Upper half of a quadcopter's folding arm; folded, it completes the body's face. 100,000 a year. Datum: hinge axis y = z = 0; x from the body's middle; y toward the tip; z up.

- Folded neighbours: panel edge at x = -22.7 up to y = 8.2, sloping to x = -35.5 at y = 15.6. Body side x = -52, floor y = 59.5, face z = 11.
- Lower half: plate from z = 6.2 to 7.15, inside this part. Screw holes at (-32.3, 0), (-47.5, 13.5), (-38.6, 56.4), in seats whose tops are at z = 6.2. Over the first two the plate has 3.35 mm holes for this part's bosses; over the last its corner is cut away. Its heel crosses the root edge at x = -34.7 to -37.8, up to z = 8.
- Bush 3 x 1.5 mm at (-43.7, 50.2), underside z = 7.8, pushed up with 0.4 N.
- Motor, 8.5 mm across, axis x = -43.7, z = 5.7, y = 22.8 to 42.8: hold it down and admit air above it. The air leaves through gaps in the plate on both sides of the motor, y = 26 to 42.
- Frame tab, 6.4 mm wide at x = -41.8, ends at z = 7.3 and stops the tip with 0.9 N.

This is a visible cover that also locates a bearing, so I mould it in ABS as a shallow cap with a 1 mm top and 1.1 mm sides. It keeps 0.3 mm from the panel. Outer edges are rounded 3 mm, and those beside the panel only 0.5 mm, so that the seam looks tight.

The bush sits in a boss with four narrow crush ribs, which take up tolerance without stretching the boss much. Two saddles, at y = 24.5 and 36, follow the motor's round and keep it down. They are cut away in the middle, where the can comes within 0.05 mm of the top, so hardly any air passes along it there. Air enters through four slots of 4.6 x 1.4 mm, two between the saddles and two beyond them, and goes down both sides of the can to the gaps in the plate.

Three bosses reach down to z = 6.2 and take 1.4 mm tapping screws from below, so no screw shows on the face. Notches in the rim clear the heel at the root and receive the tab at the tip; the tab notch ends at z = 7.3 and is the folded stop. Everything opens downward, so the mould needs no slide.

The saddles are 0.6 mm thick, about the most for a rib under this visible ABS face: at 1 mm, as thick as the top, they would leave sink marks on it. The bosses need their thickness for the screws and the bush and will leave marks, so I give the top a fine spark-eroded texture, VDI 3400 no. 27, to hide them. It stops at the rounded edges, since the sides' 0.5° of draft is too little for it. I ask the panels' designer for the same texture, so that the folded face matches.

CAD program (FreeCAD, mm):

```python
"""Arm shell B. Its top is textured to VDI 3400 no. 27; its sides are smooth."""

import math
import FreeCAD as App
import Part
from FreeCAD import Vector

DRAFT = 0.5
THIN = 1.0
GAP = 0.3  # between an arm and the panel that it folds into
LEAD_IN = 0.3
WIDTH = 104
HEIGHT = 65
CORNER = 8
SEAM = 12  # where the frame ends and a panel begins
FACE = 17
EDGE = 3  # round on the edges of panels and arms
BLEND = 0.5  # on the edges where they meet each other
TOP_HALF = 22.7  # half the top between the arm roots
PANEL_HALF = 35.5
SHOULDER = 51.3  # where a panel's slope meets its neck
SLOPE = 30
SHOULDER_R = 12
TAB = (6.4, 1.3)  # width and reach of the tabs that the folded arms close on
TAB_X = 41.8
SMALL_PILOT = 1.1
SMALL_BOSS = 3.2
HINGE_Y = 6
HINGE_Z = 59.5
KNUCKLE_END = 36.1  # the frame's wall outside the knuckle
ARM_TOP = FACE - HINGE_Y
ARM_RIM = SEAM + 0.2 - HINGE_Y
ARM_ROOT = HINGE_Z - HEIGHT
ARM_TIP = HINGE_Z - GAP
ROTOR_X, ROTOR_Y = 43.7, 50.2
VENT = (4.6, 1.4)
VENT_ROWS, VENT_PITCH, VENT_Y = 3.3, 10.9, 34.5
POD_WALL = 0.95
PLATE_TOP = ARM_RIM + POD_WALL
ARM_SCREWS = [(32.3, 0), (47.5, 13.5), (38.6, 56.4)]
HEEL_X = 37.8
HEEL_TOP = 8
SADDLES = (24.5, 36)  # ribs that keep the motor down in its bed
SADDLE_T = 0.6  # thinner than the top, so that no sink mark shows on the face
MOTOR_D = 8.5
MOTOR_Z = 5.7
SHAFT_D = 1.5
BUSH_D = 3
BUSH_L = 1.5
BUSH_BOSS = 4.9
UPPER_BUSH = 7.8
BUSH_CRUSH = 0.1
LEAN = math.tan(math.radians(DRAFT))


def post(x, y, d, z0, z1, end=None):
    """A round post or well, d across at z0 and drafted toward z1, or a cone to the diameter given."""
    end = end or d - 2 * LEAN * abs(z1 - z0)
    return Part.makeCone(d / 2, end / 2, abs(z1 - z0), Vector(x, y, z0), Vector(0, 0, z1 - z0))


def rod(x, y, d, z0, z1):
    return Part.makeCylinder(d / 2, abs(z1 - z0), Vector(x, y, min(z0, z1)))


def block(x0, x1, y0, y1, z0, z1):
    return Part.makeBox(x1 - x0, y1 - y0, z1 - z0, Vector(x0, y0, z0))


def outline(z, *corners):
    """A closed outline at height z through corners (x, y) or (x, y, radius)."""
    points = [Vector(c[0], c[1], z) for c in corners]
    bends = []
    for i, c in enumerate(corners):
        p = points[i]
        if len(c) > 2 and c[2]:
            r = c[2]
            a = (points[i - 1] - p).normalize()
            b = (points[(i + 1) % len(points)] - p).normalize()
            half = a.getAngle(b) / 2
            reach = r / math.tan(half)
            middle = (a + b).normalize() * (r / math.sin(half) - r)
            bends.append([p + a * reach, p + middle, p + b * reach])
        else:
            bends.append([p])
    edges = []
    for bend, following in zip(bends, bends[1:] + bends[:1]):
        if len(bend) == 3:
            edges.append(Part.Arc(*bend).toShape())
        edges.append(Part.makeLine(bend[-1], following[0]))
    return Part.Wire(edges)


def shoulder(inset):
    """Heights at which a panel's slope, moved in by inset, meets its side and its neck."""
    rise, drop = math.tan(math.radians(SLOPE)), inset / math.cos(math.radians(SLOPE))
    return SHOULDER - drop - rise * (PANEL_HALF - inset - TOP_HALF), SHOULDER - drop + rise * inset


def arm_outline(inset, z):
    low, high = shoulder(-GAP - inset)
    x, r = WIDTH / 2 - inset, CORNER - inset
    return outline(z, (TOP_HALF + GAP + inset, ARM_ROOT + inset), (x, ARM_ROOT + inset, r), (x, ARM_TIP - inset, r),
                   (PANEL_HALF + GAP + inset, ARM_TIP - inset),
                   (PANEL_HALF + GAP + inset, HINGE_Z - low, SHOULDER_R + GAP + inset),
                   (TOP_HALF + GAP + inset, HINGE_Z - high))


def top_edges(body):
    return max(body.Faces, key=lambda f: f.CenterOfMass.z).Edges


def arm_body(inset=0.0):
    """An arm shell's outer shape, or with an inset its room. Its outer edges are rounded like the panels'."""
    side = inset * 1.1  # the sides are a little thicker than the top
    top = ARM_TOP - inset
    body = Part.makeLoft([arm_outline(side, ARM_RIM), arm_outline(side + LEAN * (top - ARM_RIM), top)], True, True)
    body = body.makeFillet(EDGE - inset, [
        e for e in top_edges(body)
        if e.CenterOfMass.x > ROTOR_X or not ARM_ROOT + 2 < e.CenterOfMass.y < ARM_TIP - 2])
    if not inset:
        body = body.makeFillet(BLEND, [
            e for e in top_edges(body)
            if e.CenterOfMass.x < ROTOR_X and ARM_ROOT + 4 < e.CenterOfMass.y < ARM_TIP - 4])
    return body


def tip_corner(r, z):
    """The corner of the arm's tip, round its last screw."""
    x, y = ARM_SCREWS[-1]
    return outline(z, (x - 4, y - r), (x + r, y - r, r), (x + r, y + 4), (x - 4, y + 4))


def bush_seat(x, y, z0, z1):
    """A bore from its mouth at z0, with four narrow ribs that the bush crushes. They yield at 30 N each, so the boss round them is hardly stretched."""
    core = rod(x, y, BUSH_D + 0.04, z0, z1)
    r = BUSH_D / 2 - BUSH_CRUSH + 0.3
    for angle in (45, 135, 225, 315):
        a = math.radians(angle)
        core = core.cut(rod(x + r * math.cos(a), y + r * math.sin(a), 0.6, z0, z1))
    return core.fuse(post(x, y, BUSH_D + 0.4, z0, z0 + math.copysign(LEAD_IN, z1 - z0), end=BUSH_D - 0.3))


def vent(x, y, z, height):
    """A slot along y with round ends."""
    r = VENT[1] / 2
    s = VENT[0] / 2 - r
    wire = Part.Wire([
        Part.makeLine(Vector(x + r, y - s, z), Vector(x + r, y + s, z)),
        Part.Arc(Vector(x + r, y + s, z), Vector(x, y + s + r, z), Vector(x - r, y + s, z)).toShape(),
        Part.makeLine(Vector(x - r, y + s, z), Vector(x - r, y - s, z)),
        Part.Arc(Vector(x - r, y - s, z), Vector(x, y - s - r, z), Vector(x + r, y - s, z)).toShape(),
    ])
    return Part.Face(wire).extrude(Vector(0, 0, height))


KNUCKLE_X = (TOP_HALF + 0.5, KNUCKLE_END - 0.4)


def make_arm_shell_a():
    ceiling = ARM_TOP - THIN
    shell = arm_body().cut(arm_body(THIN))
    inner = arm_body(THIN / 2)

    # the saddles
    motor = Part.makeCylinder(MOTOR_D / 2, ARM_TIP, Vector(ROTOR_X, 0, MOTOR_Z), Vector(0, 1, 0))
    for y in SADDLES:
        saddle = block(PANEL_HALF, WIDTH / 2, y - SADDLE_T / 2, y + SADDLE_T / 2, PLATE_TOP + 0.2, ARM_TOP)
        saddle = saddle.common(inner).cut(motor)
        saddle = saddle.cut(block(ROTOR_X - 1.6, ROTOR_X + 1.6, 0, ARM_TIP, PLATE_TOP, ARM_TOP))
        shell = shell.fuse(saddle)

    r = SMALL_BOSS / 2 + 0.03
    tip = Part.makeLoft([tip_corner(r, ceiling + 0.1),
                         tip_corner(r - LEAN * (ceiling + 0.1 - ARM_RIM), ARM_RIM)], True, True)
    shell = shell.fuse(tip.common(inner))
    for x, y in ARM_SCREWS[:2]:
        shell = shell.fuse(post(x, y, SMALL_BOSS + 0.06, ceiling + 0.1, ARM_RIM))
    shell = shell.removeSplitter()
    for x, y in ARM_SCREWS:
        shell = shell.cut(post(x, y, SMALL_PILOT + 0.03, ARM_RIM, ceiling))
        shell = shell.cut(post(x, y, SMALL_PILOT + 0.4, ARM_RIM, ARM_RIM + 0.2, end=SMALL_PILOT))

    shell = shell.fuse(rod(ROTOR_X, ROTOR_Y, BUSH_BOSS + 0.6, ceiling + 0.1, UPPER_BUSH + 0.1))
    shell = shell.cut(bush_seat(ROTOR_X, ROTOR_Y, UPPER_BUSH + 0.1, UPPER_BUSH + BUSH_L))
    shell = shell.cut(rod(ROTOR_X, ROTOR_Y, SHAFT_D + 0.5, UPPER_BUSH, ceiling))

    for x in (-VENT_ROWS / 2, VENT_ROWS / 2):
        for y in (-VENT_PITCH / 2, VENT_PITCH / 2):
            shell = shell.cut(vent(ROTOR_X + 0.1 + x, VENT_Y + y, ceiling - 0.1, THIN + 0.2))

    shell = shell.cut(block(KNUCKLE_X[1] - THIN - 0.15, HEEL_X + 0.15, ARM_ROOT - 1, ARM_ROOT + 2, ARM_RIM, HEEL_TOP + 0.1))
    shell = shell.cut(block(TAB_X - TAB[0] / 2 - 0.2, TAB_X + TAB[0] / 2 + 0.2, ARM_TIP - 1.12, ARM_TIP + 1, ARM_RIM - 1, SEAM + TAB[1] - HINGE_Y))
    return shell.removeSplitter()


result = make_arm_shell_a().mirror(Vector(0, 0, 0), Vector(1, 0, 0))
Part.show(result)
```
